A small shaft passes the motor's torque from one toothed belt to another inside a leg-exercising machine.

- It runs in two 608 bearings, bore 8, width 7. Their outer faces are 26 apart, and the housing has shoulders 12 apart between them.
- Outside each bearing come a 4 mm spacer and a pulley of bore 8, 20.2 long. An M4 set screw sits 3.75 from the pulley's inner end.
- The belt at one end pulls across the shaft with up to 210 N, 17.9 outside the bearing's face. The belt at the other end pulls with 70 N.
- Torque reaches 1.35 N·m, at up to 800 rpm.
- The bearings are pressed on, and no press force may pass through their balls.
- The fitter should not be able to put it in the wrong way round.
- Quantity: 600 a year.

Bending decides the strength: 210 N x 21.4 mm to the bearing's middle is 4.5 N·m, or about 90 MPa in an 8 mm shaft. Stainless 303 carries that, turns cleanly and needs no coating on its journals.

The shaft is 76 long and the same from both ends, so it cannot be fitted wrongly. An 11 mm collar stands between the bearings. It is 11.8 long against 12 between the housing's shoulders. The first bearing is pressed up to the collar. The second stops on the housing 0.2 clear of it, so the two are never squeezed against each other.

The journals are ground to 8.005 for a light press. A relief 7.6 in diameter and 1 wide beside the collar lets the wheel run out. Its plain bending stress is about the same, but its corners are the shaft's weakest spot. With a radius of 0.2 they raise the stress about 2.4 times, to some 220 MPa, and it reverses at every turn. Stainless 303 endures about 240 MPa, so the shaft holds with little to spare. The program leaves these corners sharp: they must get the 0.2 radius before the shaft is made. Two flats, 0.5 deep and 6 long, lie under the set screws. They give the screws a seat and keep their burrs below the surface when a pulley is drawn off.

CAD program (build123d, mm):

```python
"""Countershaft. Both ends are alike, so it goes in either way round."""

from build123d import *

SIDES = (-1, 1)  # near and far
LEAD_IN = 0.5
PULLEY_HUB, PULLEY_FLANGE, PULLEY_FACE, PULLEY_SPACER = 7.5, 1.2, 10.3, 4
PULLEY_L = PULLEY_HUB + 2 * PULLEY_FLANGE + PULLEY_FACE
JOURNAL = 8
SHAFT_FLAT = 0.5
BEARING_608 = (8, 12.5, 22, 7)
HOUSE_L = 26
COUNTER_L = HOUSE_L + 2 * (PULLEY_SPACER + PULLEY_L) + 1.6
COUNTER_COLLAR, COUNTER_PLAY, COUNTER_RELIEF = 11, 0.2, (7.6, 1)  # the first bearing is pressed up to a collar; the second stops in the housing, just clear of it


def turned(profile):
    """A body of revolution about z, from (radius, z) corners."""
    with BuildPart() as body:
        with BuildSketch(Plane.XZ):
            Polygon(*profile, align=None)
        revolve(axis=Axis.Z)
    return body.part


def ring(bore, outside, width):
    return turned([(bore / 2, 0), (outside / 2, 0), (outside / 2, width), (bore / 2, width)])


COUNTER_FLATS = [COUNTER_L / 2 + s * (HOUSE_L / 2 + PULLEY_SPACER + PULLEY_HUB / 2) for s in SIDES]
COUNTER_D = JOURNAL + 0.005  # k5
COUNTER_SHOULDER = (COUNTER_L - HOUSE_L + COUNTER_PLAY) / 2 + BEARING_608[3]
COUNTER_END = [(JOURNAL / 2 - LEAD_IN, 0), (COUNTER_D / 2, LEAD_IN), (COUNTER_D / 2, COUNTER_SHOULDER), (COUNTER_COLLAR / 2, COUNTER_SHOULDER)]

relief_d, relief_w = COUNTER_RELIEF
with BuildPart() as shaft:
    add(turned([(0, 0), *COUNTER_END, *[(r, COUNTER_L - z) for r, z in COUNTER_END[::-1]], (0, COUNTER_L)]))
    add([Pos(0, 0, z) * ring(relief_d, COUNTER_COLLAR, relief_w) for z in (COUNTER_SHOULDER - relief_w, COUNTER_L - COUNTER_SHOULDER)], mode=Mode.SUBTRACT)
    with Locations(*[(JOURNAL / 2, 0, z) for z in COUNTER_FLATS]):
        Box(2 * SHAFT_FLAT, JOURNAL, 6, mode=Mode.SUBTRACT)

result = shaft.part
```
